Hose pliers pinch a rubber hose between two swivelling pads; this is one of them. Datum: its rivet axis, X towards the jaw tip, Y towards the hose, Z along the rivet.

- Flattens hoses of up to 20 mm outside diameter, 31 mm wide when flat, without cutting them or letting them creep towards the tip.
- Swings 12.5° each way on a jaw finger 4 mm thick. The finger has a 9 mm radius eye about (1.5, −1) and a 5 mm radius nose about (11, 5.2), which may serve as the stop.
- The rivet enters from −Z with a 6 mm shoulder, 5.9 mm long, then a 4.5 mm end that is set over the far side.
- With the tool shut, the opposite pad's rivet is 29.8 mm away, square to the faces, and the pads should all but touch.
- Load 650 N. Coolant, fuel and oil.
- 50,000 a year, and as many of the opposite hand.

A folded U gives a round nose for the hose and two cheeks for the rivet in one pressing. Drawing-quality steel (DC01), 1.5 mm thick, takes the tight fold, and since it works against rubber it needs no hardening.

The inside is 4.4 mm wide, 0.2 mm clear on each side of the finger. The outside is 7.4 mm with 3 mm corner radii, to spare the hose. The face stands 14.8 mm from the rivet, which leaves about 0.2 mm between shut pads. Inside, that leaves 13.3 mm, and the finger's nose meets the fold's inner corners at about 12.5° one way.

The face is about 59 mm long, so a 31 mm hose may lie well off centre. Grooves 0.15 mm deep run across it and resist creep towards the tip.

The −Z cheek has a 6.1 mm hole that passes the shoulder. The other has a 4.6 mm hole, so the shoulder bears on that cheek and the fold cannot be riveted shut. The pad is nickel-chrome plated.

CAD program (FreeCAD, mm):

```python
"""Jaw pad."""

import FreeCAD as App
import Part
from FreeCAD import Vector

sheet = 1.5  # thickness of the pad's steel
rivet_play, pin_play = 0.1, 0.2  # holes of fixed and of turning joints
groove_w, groove_depth = 0.5, 0.15
arm_t = 4
pad_w, pad_face, pad_r = arm_t + 0.4 + 2 * sheet, 14.8, 3
pad_cheek = [(-31.5, -4.5), (0, -8.7), (29.5, 0)]
pad_corner_r, pad_peak_r = 3, 12
pad_grooves, pad_pitch, pad_groove_reach = 33, 1.75, 6
pad_rivet = [(6, pad_w - sheet), (4.5, sheet)]  # the shoulder keeps the fold open, so that the pad swivels


def corner(solid, point):
    return min(solid.Edges, key=lambda e: e.CenterOfMass.distanceToPoint(Vector(*point, 0)))


def tail_hole(pin):
    return pin[-1][0] + rivet_play


def shoulder_hole(pin, play=pin_play):
    return pin[-2][0] + play


def pad_form(inset):
    """The filled fold of a pad, inset from its outer skin."""
    width = pad_w - 2 * inset
    form = Part.makeBox(
        2 * 36, 2 * pad_face + 1, width, Vector(-36, -(pad_face + 1 + inset), -width / 2)
    )
    top = pad_face - inset
    edges = [e for e in form.Edges if e.BoundBox.YMin > top - 0.01 and e.BoundBox.XLength > 1]
    return form.makeFillet(pad_r - inset, edges)


def pad_skin():
    outer, floor = pad_form(0), pad_form(groove_depth)
    grooves = []
    for i in range(pad_grooves):
        x = (i - (pad_grooves - 1) / 2) * pad_pitch
        groove = Part.makeBox(
            groove_w,
            2 * pad_groove_reach,
            2 * pad_w,
            Vector(x - groove_w / 2, pad_face - pad_groove_reach, -pad_w),
        )
        grooves.append(groove.cut(floor))
    return outer.cut(grooves)


def pad_outline():
    rear, peak, front = pad_cheek
    points = [*pad_cheek, (front[0], pad_face + 1), (-front[0], pad_face + 1), rear]
    wire = Part.makePolygon([Vector(x, y, -pad_w) for x, y in points])
    outline = Part.Face(wire).extrude(Vector(0, 0, 2 * pad_w))
    outline = outline.makeFillet(pad_corner_r, [corner(outline, rear), corner(outline, front)])
    return outline.makeFillet(pad_peak_r, [corner(outline, peak)])


head_side = -1

tail = Part.makeCylinder(tail_hole(pad_rivet) / 2, pad_w, Vector(0, 0, 0), Vector(0, 0, -head_side))
shoulder = Part.makeCylinder(
    shoulder_hole(pad_rivet, rivet_play) / 2, pad_w, Vector(0, 0, 0), Vector(0, 0, head_side)
)

result = (
    pad_skin()
    .cut(pad_form(sheet))
    .common(pad_outline())
    .cut(tail)
    .cut(shoulder)
    .removeSplitter()
)
Part.show(result)
```
